Customers' cables enter through this front wall of a wafer pre-aligner. Positions x/z run from the case's middle and the tool's deck, in mm.
- Stands on the base at z 10, under the top plate at 162, between side covers at x ±123.5, screwed on at z 32, 140.
- Bars behind: M3 at ±119.5/151, ±119.5/158; from inside at ±120.5/25.
- Boards, 3 mm behind, earthed here: M3 at x 2, 79, z 26, 154; x 110, z 26, 79, 117, 154; x -94, -12, z 80, 154; 47/136, 2/115.5, 39.5/115, 79/115.5, 39.5/96, 42/26, 79/42.
- Ports: header 50.8x8.6 at 47/145.5; D-subs 53x12.6 at 47/125.5, 30.8x12.6 at 20/105.5, 59/105.5; inlet 28.5x12.6 at 58.5/36.8; breakers 18x13.7 at 56.5/51.5; digit 7.6x12.7 at -62/138, 2.1 deep; switches 46.9x6.7 at 56/84.5; M11 vacuum union at 93/65.
- Flush switch cover 60x24x2 at 56/81, M3 at 31/74, 81/74.
- 300 a year.

This wall has to pass every port, carry the boards behind it and earth them. I mill it from 6061-T6 plate, 247 x 152 x 8 mm, and anodise it with taps and screw seats bare.

The 8 mm lets the board screws end in blind holes: 5 mm of full M3 thread, with the drill's point about 1.5 mm short of the face. It also leaves 2.5 mm of metal on each side of the taps in the side edges.

- The D-sub windows are 13.5 mm high, about 0.5 mm clear above and below the flanges.
- Inlet and breakers are only about 1.5 mm apart, too little for a wall with clearance on both sides, so they share one stepped window.
- The digit reaches 2.1 mm into the plate. A pocket 3 mm deep in the back takes its body, and an 8 x 12 mm window shows its face.
- The switch cover lies in a recess 2 mm deep with 0.3 mm all round.
- The upper bars' screw heads are sunk 3.3 mm.

The part in FreeCAD (millimetres):

```python
"""Connector panel."""

import math
import FreeCAD as App
import Part
from FreeCAD import Vector

UP, DOWN, RIGHT, LEFT = Vector(0, 0, 1), Vector(0, 0, -1), Vector(1, 0, 0), Vector(-1, 0, 0)
WIDTH, CASE_H = 250, 165
BASE_T = 10
PANEL_T, TOP_T, COVER_T = 8, 3, 1.5
INNER_X, WALL_TOP = WIDTH / 2 - COVER_T, CASE_H - TOP_T
TIE_W, TIE_H, TIE_PITCH = 8, 15, 7
TIE_X, TIE_Z = INNER_X - TIE_W / 2, WALL_TOP - TIE_H / 2
SILL_W = 6
UPSTAND_SCREW_H = 15
SILL_X = INNER_X - SILL_W / 2
CORNER_SINK = 3.3
EDGE_SCREW_INSET = 22
THREAD = {2.5: (0.45, 2.9, 5, 5.6), 3: (0.5, 3.4, 6.2, 6.72), 4: (0.7, 4.5, 8, 8.96)}
DRILL_POINT = math.tan(math.radians(20)) / 2  # height of a 140 degree point, as a share of the diameter
TAP_SHORT = 6
PARALLEL_AT, PARALLEL_WINDOW = (47, 145.5), (57.5, 11)
TEACH_AT, TEACH_WINDOW = (47, 125.5), (57.5, 13.5)
RS232_AT, RS485_AT, SERIAL_WINDOW = (20, 105.5), (59, 105.5), (33.5, 13.5)
DIGIT_AT, DIGIT_WINDOW = (-62, 138), (8, 12)
SETTINGS_AT, SETTINGS, SETTINGS_T, SETTINGS_R, SETTINGS_GAP = (56, 81), (60, 24), 2, 2.5, 0.3
SWITCHES_AT, SWITCHES_WINDOW = (56, 84.5), (52, 12)
POWER_X, POWER_Z = (42, 66.5, 74), (29, 44.5, 61.5)  # the stepped window's edges
VAC_AT = (93, 65)
VAC_D = 11
VAC_HOLE = VAC_D + 0.5
WINDOW_R, PANEL_CHAMFER = 1.2, 0.2
DIGIT_ROOM = (11, 16)
DIGIT_SINK = 3
CONNECTOR_BOARD, CONTROLLER_BOARD = ((-2, 83), (22, 158)), ((-98, -8), (76, 158))
BOARD_WING = 114
BOARD_INSET = 4


def pair(pitch, middle=0):
    return [middle - pitch / 2, middle + pitch / 2]


def grid(us, vs):
    return [(u, v) for u in us for v in vs]


def shifted(points, by):
    return [(u + by[0], v + by[1]) for u, v in points]


def at_z(points, z):
    return [Vector(x, y, z) for x, y in points]


def board_holes(limits):
    return grid(*((low + BOARD_INSET, high - BOARD_INSET) for low, high in limits))


CORNER_HOLES = grid(pair(2 * TIE_X), pair(TIE_PITCH, TIE_Z))
PANEL_EDGE_HOLES = grid([PANEL_T / 2], (BASE_T + EDGE_SCREW_INSET, WALL_TOP - EDGE_SCREW_INSET))
SETTINGS_HOLES = grid(pair(50), [-7])
PORT_HOLES = [(47, 136), (2, 115.5), (39.5, 115), (79, 115.5), (39.5, 96), (42, 26), (79, 42)]  # spacers here lead each plug's force into the panel
CONNECTOR_HOLES = board_holes(CONNECTOR_BOARD) + PORT_HOLES + grid([BOARD_WING - BOARD_INSET], (26, 79, 117, 154))
PANEL_BOARD_HOLES = CONNECTOR_HOLES + board_holes(CONTROLLER_BOARD)
PANEL_FOOT_HOLES = grid(pair(2 * SILL_X), [BASE_T + UPSTAND_SCREW_H])


def block(xs, ys, zs, radius=0):
    """A rectangle extruded between limits, its corners rounded."""
    dx, dy, dz = (high - low for low, high in (xs, ys, zs))
    box = Part.makeBox(dx, dy, dz, Vector(xs[0], ys[0], zs[0]))
    if radius:
        box = box.makeFillet(radius, [e for e in box.Edges if e.BoundBox.ZLength > dz / 2])
    return box


def pad(size, zs, at=(0, 0), radius=0):
    return block(pair(size[0], at[0]), pair(size[1], at[1]), zs, radius)


def drilled(points, way, d, deep):
    return [Part.makeCylinder(d / 2, deep, point, way) for point in points]


def blind(points, way, d, deep):
    """A hole that ends in the point of a 140 degree drill."""
    tips = [Part.makeCone(d / 2, 0, DRILL_POINT * d, point + way * deep, way) for point in points]
    return drilled(points, way, d, deep) + tips


def tapped(points, way, size, deep):
    pitch = THREAD[size][0]
    return blind(points, way, size - pitch, deep + 2 * pitch) + drilled(points, way, size, deep)


def cleared(points, way, size, deep):
    return drilled(points, way, THREAD[size][1], deep)


def counterbored(points, way, size, deep, sink):
    return cleared(points, way, size, deep) + drilled(points, way, THREAD[size][2], sink)


def end_plate(t):
    """Lies face up: x across, y the height over the floor."""
    plate = block(pair(2 * INNER_X), (BASE_T, WALL_TOP), (-t, 0))
    return plate.cut(counterbored(at_z(CORNER_HOLES, 0), DOWN, 3, t, CORNER_SINK))


(x0, x1, x2), (z0, z1, z2), through, r = POWER_X, POWER_Z, (-PANEL_T, 0), WINDOW_R
windows = [(PARALLEL_WINDOW, PARALLEL_AT), (TEACH_WINDOW, TEACH_AT), (SERIAL_WINDOW, RS232_AT), (SERIAL_WINDOW, RS485_AT), (DIGIT_WINDOW, DIGIT_AT)]

panel = end_plate(PANEL_T)
panel = panel.cut([pad(size, through, at, r) for size, at in windows])

# the stepped window keeps its inner corner sharp
corners = at_z([(x0, z0), (x2, z0), (x2, z1), (x1, z1), (x1, z2), (x0, z2), (x0, z0)], -PANEL_T)
power = Part.Face(Part.makePolygon(corners)).extrude(Vector(0, 0, PANEL_T))
step = Vector(x1, z1, -PANEL_T / 2)
power = power.makeFillet(r, [e for e in power.Edges
                             if e.BoundBox.ZLength > PANEL_T / 2 and e.CenterOfMass.distanceToPoint(step) > 0.01])
panel = panel.cut(power)

panel = panel.cut(pad([side + 2 * SETTINGS_GAP for side in SETTINGS], (-SETTINGS_T, 0), SETTINGS_AT, SETTINGS_R + SETTINGS_GAP))
panel = panel.cut(pad(SWITCHES_WINDOW, through, SWITCHES_AT, 2.5))
panel = panel.cut(drilled(at_z([VAC_AT], 0), DOWN, VAC_HOLE, PANEL_T))
panel = panel.makeChamfer(PANEL_CHAMFER, [e for e in panel.Edges if e.CenterOfMass.z > -0.01])
panel = panel.cut(drilled(at_z(shifted(SETTINGS_HOLES, SETTINGS_AT), 0), DOWN, 3, PANEL_T))
for x, way in ((-INNER_X, RIGHT), (INNER_X, LEFT)):
    panel = panel.cut(tapped([Vector(x, z, -y) for y, z in PANEL_EDGE_HOLES], way, 3, TAP_SHORT))
panel = panel.cut(pad(DIGIT_ROOM, (-PANEL_T, DIGIT_SINK - PANEL_T), DIGIT_AT, 3))
panel = panel.cut(tapped(at_z(PANEL_BOARD_HOLES + PANEL_FOOT_HOLES, -PANEL_T), UP, 3, 5))

result = panel
Part.show(result)
```
